A servo must drive the 84-tooth, module 2 gear of a robot's turning axis, 108 mm away from shaft to shaft. All heights are from the servo's flange. Its shaft is 22 mm across and 40 long, with a 6 × 6 key; the big gear's teeth lie from 27 to 41. The servo's spigot ends at 5. Above 25 the space is a pocket 60 mm wide, with its roof at 43. The motor turns at up to 2,500 rpm, reverses every few seconds and peaks at 23 N m. Everything runs in grease. The yearly need is 120.

A distance of 108 at module 2 means 108 teeth in all, so this gear has 24. Its tip circle is 52 mm, which leaves 4 to the pocket's wall. The peak force on a tooth is 23/0.024 = 960 N. Over the full 14 mm width that makes about 100 MPa at the root, modest for hardened 42CrMo4.

A hub runs down from the teeth to 7 mm above the flange, 2 clear of the spigot. It takes an M6 set screw, at right angles to the key, which fixes the height. The hub is 42 across, just under the root circle of 43, so the hob runs out over it freely. More than 7 mm of metal remains between keyway and tooth root. The teeth are cut 0.08 thin for backlash.

The blank is turned and bored 0.2 under size, then hobbed, broached, tapped and hardened. Hardening can move the bore by some hundredths, too much for a sliding fit on the shaft, so it is ground to 22 H7 last.

The part in build123d (millimetres):

```python
"""Pinion. z = 0 is the lower face of the teeth, 27 above the servo's flange."""

import math
from build123d import *

def polar(r, angle):
    return r * math.cos(math.radians(angle)), r * math.sin(math.radians(angle))


MODULE = 2
PINION_TEETH = 24
GEAR_W = 14
BACKLASH = 0.08
PINION_HUB_D, PINION_HUB_H = 42, 20
SERVO_130 = dict(frame=130, length=200, cap=(80, 26), spigot=110, pcd=145, bolt=8, flange=12, shaft=(22, 40), key=(6, 6), bearing=(25, 52, 15), sockets=(76, 180))
DOWN = (Align.CENTER, Align.CENTER, Align.MAX)


def filled(edges):
    face = Face(Wire(edges))
    return face if face.normal_at().Z > 0 else -face


def gear_outline(teeth):
    """Involute teeth of 20 degrees, the first one on +x."""
    pitch = MODULE * teeth / 2
    base, tip, root = pitch * math.cos(math.radians(20)), pitch + MODULE, pitch - 1.25 * MODULE
    involute = lambda r: math.tan(math.acos(min(1, base / r))) - math.acos(min(1, base / r))
    half = lambda r: math.degrees((math.pi * MODULE / 2 - BACKLASH) / (2 * pitch) + involute(pitch) - involute(r))
    radii, edges = [max(base, root) + (tip - max(base, root)) * k / 4 for k in range(5)], []
    for k in range(teeth):
        middle, step = 360 * k / teeth, 360 / teeth
        for side in (-1, 1):
            edges.append(Edge.make_spline([Vector(polar(r, middle + side * half(r))) for r in radii]))
            if base > root:
                edges.append(Edge.make_line(polar(root, middle + side * half(root)), polar(base, middle + side * half(root))))
        edges.append(Edge.make_three_point_arc(*[polar(tip, middle + s * half(tip)) for s in (-1, 0, 1)]))
        edges.append(Edge.make_three_point_arc(*[polar(root, middle + a) for a in (half(root), step / 2, step - half(root))]))
    return filled(edges)


def top(z):
    return Plane.XY.offset(z)


def holes(face, points, d, depth=None):
    """Holes into a face; on a face that looks down, points are still the piece's x and y."""
    with Locations(face), Locations(*[(x, -y if face.z_dir.Z < -0.5 else y) for x, y in points]):
        if depth:
            Cylinder(d / 2, depth, align=DOWN, mode=Mode.SUBTRACT)
        else:
            Hole(d / 2)


CENTRE = [(0, 0)]


def keyway(servo, z, length):
    (d, _), (w, h) = servo["shaft"], servo["key"]
    with Locations((0, 0, z)):
        Box(d / 2 + h / 2 - 0.2, w, length, align=(Align.MIN, Align.CENTER, Align.MIN), mode=Mode.SUBTRACT)


with BuildPart() as pinion:
    extrude(gear_outline(PINION_TEETH), GEAR_W)
    Cylinder(PINION_HUB_D / 2, PINION_HUB_H, align=DOWN)
    holes(top(GEAR_W), CENTRE, SERVO_130["shaft"][0])
    keyway(SERVO_130, -PINION_HUB_H, PINION_HUB_H + GEAR_W)
    holes(Plane.ZX.offset(PINION_HUB_D / 2), [(-PINION_HUB_H / 2, 0)], 6, PINION_HUB_D / 2)

result = pinion.part
```
